Between a water-cooled copper bar and the steel tube that pushes it through a vacuum chamber, this part makes the joint. The bar is 28 x 20 mm and ends in a shoulder with a central tenon, 22 x 14 mm, 4 mm long, with 4 mm corner radii; the tube, 18 mm outside and 16 mm inside, stops 17 mm behind the shoulder on the same axis and is welded on after the copper joint is made, and two 6.35 mm water pipes enter the tenon's end 4.5 mm to either side of that axis. Everything must pass a 35 mm port; a leak at the pipes must reach the air inside the tube and never the vacuum of 3e-11 mbar; the bar's 6 N acts 70 mm beyond its shoulder, the bake is at 230 °C, and the yearly number is 40.

The main risk is water reaching the vacuum, so the pipes' joints and the vacuum joint are kept apart. The pocket for the tenon is 5 mm deep for a 4 mm tenon. The 1 mm left over is open to the tube's air, so a leaking pipe joint drains there.

Milled from 304L, the block welds to the tube and can be brazed to copper. Its 28 x 20 mm outline repeats the bar's, with a diagonal of 34.4 mm for the 35 mm port. The pocket is 0.05 mm larger than the tenon, a gap that draws braze in, and 3 mm of wall remains round it. Its 4 mm corners suit a round cutter.

A 16 mm bore lets both pipes through. The neck has the tube's 1 mm wall for an even butt weld. At 10 mm long, it puts that weld 13 mm from the braze, with thin, poorly conducting steel between.

CAD program (OpenSCAD, mm):

```openscad
// End block. z = 0 is where the neck meets the block. The hearth, which is the
// copper bar, lies toward +z, with its shoulder at z = 7; the tube's end is at z = -10.

$fn = 96;

HEARTH_W = 28;
HEARTH_H = 20;
BRAZE_GAP = 0.05;
// locates the hearth in its end block
TENON_W = 22;
TENON_H = 14;
TENON_L = 4;
TENON_R = 4;
BLOCK_L = 7;
BLOCK_NECK = 10;
GUARD = 1;  // the push tube's air lies between the water tubes' brazes and the vacuum's
PUSH_D = 18;
PUSH_WALL = 1;
MORTISE = TENON_L + GUARD;
eps = 0.01;

module rectangle_rounded(w, h, r) {
    offset(r = r)
        square([w - 2 * r, h - 2 * r], center = true);
}

difference() {
    union() {
        translate([-HEARTH_W / 2, -HEARTH_H / 2, 0])
            cube([HEARTH_W, HEARTH_H, BLOCK_L]);
        // weld neck
        translate([0, 0, -BLOCK_NECK])
            cylinder(d = PUSH_D, h = BLOCK_NECK + eps);
    }

    // mortise
    translate([0, 0, BLOCK_L - MORTISE])
        linear_extrude(MORTISE + eps)
            rectangle_rounded(TENON_W + BRAZE_GAP, TENON_H + BRAZE_GAP, TENON_R);

    // bore
    translate([0, 0, -BLOCK_NECK - eps])
        cylinder(d = PUSH_D - 2 * PUSH_WALL, h = BLOCK_NECK + BLOCK_L - MORTISE + GUARD / 2 + eps);
}
```
